Users of a bench-mounted vacuum pump must be warned that its motor gets hot. The warning goes on the front of the motor, and its artwork will be supplied separately.
- Surface: a painted steel cylinder of 47.5 mm radius, exposed over a length of 60 mm.
- Two bolts run along the front of the motor, 35° above and 35° below the horizontal. The warning must be readable between them.
- A cut-out in the winding opens at 130 °C, so the surface stays below that.
- Fans blow workshop air about the motor, and dust is wiped off with a cloth.
- It must stay on for the life of the pump.
- 20,000 a year.

A warning on a hot, curved surface needs a thin film that keeps its shape when warm. This one is polyester, 0.25 mm thick, cut on a steel-rule die and glued on. Bent to a radius of 47.5 mm, its faces stretch by only 0.125/47.5 = 0.3%. That is elastic, so the film keeps trying to spring flat, and the glue must hold its ends down for the life of the pump. With a modulus of about 4000 N/mm², the pull is small, 4000 × 0.25³/(24 × 47.5²) = 0.001 N per mm of edge, but an ordinary label glue softens on a surface that may come near 130 °C. The glue must therefore be an acrylic adhesive rated for at least 130 °C in continuous use.

The label is 37 mm wide along the motor, which leaves 23 mm of the exposed length free for placing it. Round the motor it measures 40 mm, or 40/47.5 = 48°. The bolts are 70° apart, so the whole warning can be seen between them.

The corners are rounded to 2 mm, because a sharp corner is where a cloth would start to peel it.

The part in build123d (millimetres):

```python
"""Heat label."""

from math import degrees
from build123d import *

BARREL_R = 48
STATOR_D = 95
LABEL_T, LABEL_CORNER = 0.25, 2
LABELS = {"Heat label": (37, 40, STATOR_D / 2), "Rating label": (42, 35, STATOR_D / 2), "Oil label": (32, 29, BARREL_R)}


def make_label(width, height, radius):
    """A blank film, curved about x and facing -y."""
    with BuildPart() as label:
        angle = degrees(height / radius)
        with BuildSketch(Plane.XY.rotated((-angle / 2, 0, 0))):
            with Locations((0, -radius - LABEL_T / 2)):
                Rectangle(width, LABEL_T)
        revolve(axis=Axis.X, revolution_arc=angle)
        fillet(label.edges().sort_by(SortBy.LENGTH)[:4], LABEL_CORNER)
    return label.part


result = make_label(*LABELS['Heat label'])
```
